A mobile robot's deck has a 200 x 260 mm opening over its battery, and we need the cover, which also carries the 3.2 kg inverter. Take the opening's centre as datum, x to the rear and y to the right. The deck offers M6 threads at (12, -192) and (62, 192). The inverter, 171 x 280 mm, stands on two spacer bars with M4 holes 184 x 170 mm apart, centred at (2, -30). A converter's foot occupies the deck forward of x = -3 and right of y = 135, and other equipment limits the cover to x = ±112. One person must be able to take cover and inverter off together toward the left. It works in dry surroundings; 30 are needed a year.

The cover has to close the opening, hold the inverter and slide away past fixed equipment. A flat plate does this, laser-cut from 4 mm 5052 aluminium and painted. It weighs about 0.9 kg, which matters because it is lifted with the inverter on it.

It is 220 mm long in x, so it laps the opening by 10 mm at front and rear and stays 2 mm inside the limits. Across the vehicle it is 404 mm, which puts both M6 screws beyond the ends of the inverter, where a key reaches them. The right front corner is cut away from x = 0 and y = 134, clear of the converter's foot; there the lap is only 4 mm.

The four inverter holes are tapped M4 in the plate. Its 4 mm give nearly six turns of thread, so no nuts hang below to catch when the cover slides.

The part in build123d (millimetres):

```python
"""Hatch lid. Carries the inverter. With its two screws out and the inverter's leads off it slides off to the left, and the opening is free.
Drawn in the vehicle's coordinates: the opening's centre lies at x = -12, y = 0, and the deck's top at z = 346. Only the notch is measured from the opening's centre."""

from build123d import *

DECK_Z = 346
DECK_T = 4
LID_TOP = DECK_Z + DECK_T
HATCH_X = -12
HATCH_LID = (220, 404)
HATCH_SCREWS = ((0, -192), (50, 192))
HATCH_NOTCH = (0, 134)  # the lid's right front corner is cut away round the converter
INVERTER_AT = (-10, -30)
INVERTER_SCREWS = [(x * 92, y * 85) for x in (-1, 1) for y in (-1, 1)]
DOWN = (Align.CENTER, Align.CENTER, Align.MAX)
CLEAR = {3: 3.4, 4: 4.5, 5: 5.5, 6: 6.6, 8: 9, 10: 11}


def spots(points, z=0):
    return [Pos(x, y, z) for x, y in points]


def each(outer, inner):
    """Every inner place within every outer one."""
    outer, inner = ([p] if isinstance(p, Location) else p for p in (outer, inner))
    return [a * b for a in outer for b in inner]


def holes(places, d, depth):
    """Plain holes, each along -z of its place."""
    with Locations(*each(places, Pos(0, 0, 1))):
        Cylinder(d / 2, depth + 1, align=DOWN, mode=Mode.SUBTRACT)


HATCH_PLACE = Pos(HATCH_X, 0, DECK_Z)


def inverter_screws(z):
    return each(Pos(*INVERTER_AT), spots(INVERTER_SCREWS, z))


def hatch_screws(z):
    return spots(HATCH_SCREWS, DECK_Z + z)


with BuildPart() as lid:
    with BuildSketch(Plane(HATCH_PLACE)) as outline:
        Rectangle(*HATCH_LID)
        with Locations(HATCH_NOTCH):
            Rectangle(*HATCH_LID, align=(Align.MAX, Align.MIN), mode=Mode.SUBTRACT)
        fillet(outline.vertices(), 3)
    extrude(amount=DECK_T)
    holes(hatch_screws(DECK_T), CLEAR[6], DECK_T)
    holes(inverter_screws(LID_TOP), 4, DECK_T)

result = lid.part
```
